- Two equal posts carry the catch of a centrifuge's lid lock: one is its pivot, the other, 20 mm below, stands in a curved slot and limits its turn. 4,000 a year.
- Datum: front face of the lock frame, a 2 mm steel sheet with 5.3 mm holes.
- Behind the frame is a steel guard ring, 5 mm thick, with M5 threads. A plastic bowl lies close behind the ring, so nothing may stand out there.
- The catch is 3 mm thick, with a 6 mm bore and a 6.2 mm slot. Its back runs 15.3 mm in front of the frame, and it must turn freely.
- The catch is already in place when the lock goes onto the ring, and it must not come off in use.
- Worst load: someone lifts the machine by its locked lid, and the catch pulls the pivot sideways with about 130 N.
- Indoor air, some damp from cleaning.

Each post does three jobs: it clamps the frame to the ring, holds the catch at its distance, and guides it. It is turned from 10 mm hexagon bar in free-cutting steel, which suits 4,000 small pieces a year, and gets a thin zinc coat.

The bar's flats stay on the whole 15.3 mm spacer, so a spanner can turn the post from behind the catch. The M5 stud is 7 mm long, the sum of frame and ring, and ends flush inside. A relief of 3.8 mm diameter under the shoulder lets the post seat fully. A nylon locking patch on the M5 thread, where it sits in the ring, keeps the centrifuge's vibration from loosening the stud; a plain thread would rely on its tightening alone. The patch goes on after the zinc, and the model names it in a comment.

The wide shoulder matters for strength. The 130 N act 16.8 mm in front of the frame and try to tip the post over its flat, 5 mm from the axis: 130 x 16.8 / 5 = 440 N in the stud. Over 11.3 mm² in the relief that is 39 MPa on top of the tightening.

The pin measures 5.94 mm for the 6 mm bore. Its clip groove begins 3.2 mm from the shoulder, which leaves the catch 0.2 mm of play.

The model, in build123d:

```python
"""Lock post."""

from build123d import *

SHEET = 2
RING_T = 5
SOLENOID_AXIS = 16.8
CATCH_T = 3
POST_L = SOLENOID_AXIS - CATCH_T / 2
POST_AF = 10
POST_D = 6


def turned(*outline):
    """A solid of revolution about Z from corners (r, z), or (r, z, fillet)."""
    with BuildPart() as body:
        with BuildSketch(Plane.XZ):
            rounded(*outline)
        revolve()
    return body.part


def solid(*outline):
    """The same from its outer line alone."""
    return turned((0, outline[0][1]), *outline, (0, outline[-1][1]))


def rounded(*corners):
    """Adds to the open sketch a polygon from corners (x, y), or (x, y, fillet)."""
    face = Face(Wire.make_polygon([c[:2] for c in corners]))
    for x, y, r in (c for c in corners if len(c) > 2):
        face = face.fillet_2d(r, [face.vertices().sort_by_distance((x, y))[0]])
    add(face if face.normal_at().Z > 0 else -face)


def ring(bore, outside, height):
    return turned((bore / 2, 0), (outside / 2, 0), (outside / 2, height), (bore / 2, height))


def clip_end(r, z):
    """The outline of a pin's end beyond its E-clip's groove, which begins at height z."""
    return [(r, z + 2), (r - 0.5, z + 2.5)]


def grooved(body, d, z, width):
    """A turned body with a groove of diameter d from height z up."""
    with BuildPart() as piece:
        add(body)
        with Locations((0, 0, z)):
            add(ring(d, 3 * d, width), mode=Mode.SUBTRACT)
    return piece.part


POST_END = -SHEET - RING_T
POST_STUD = [(2, POST_END), (2.5, POST_END + 0.5), (2.5, 0), (POST_AF, 0)]  # M5, with a nylon locking patch where it sits in the ring
POST_RELIEF, POST_GROOVE = (3.8, -1.6, 1.6), (4, POST_L + CATCH_T + 0.2, 0.75)
POST_PIN = [(POST_AF, POST_L), (POST_D / 2 - 0.03, POST_L), *clip_end(POST_D / 2 - 0.03, POST_GROOVE[1])]
across = POST_AF
body = grooved(grooved(solid(*POST_STUD, *POST_PIN), *POST_RELIEF), *POST_GROOVE)

with BuildPart() as piece:
    with BuildSketch():
        RegularPolygon(across / 2, 6, major_radius=False)
    extrude(amount=50, both=True)
    add(body, mode=Mode.INTERSECT)

result = piece.part
```
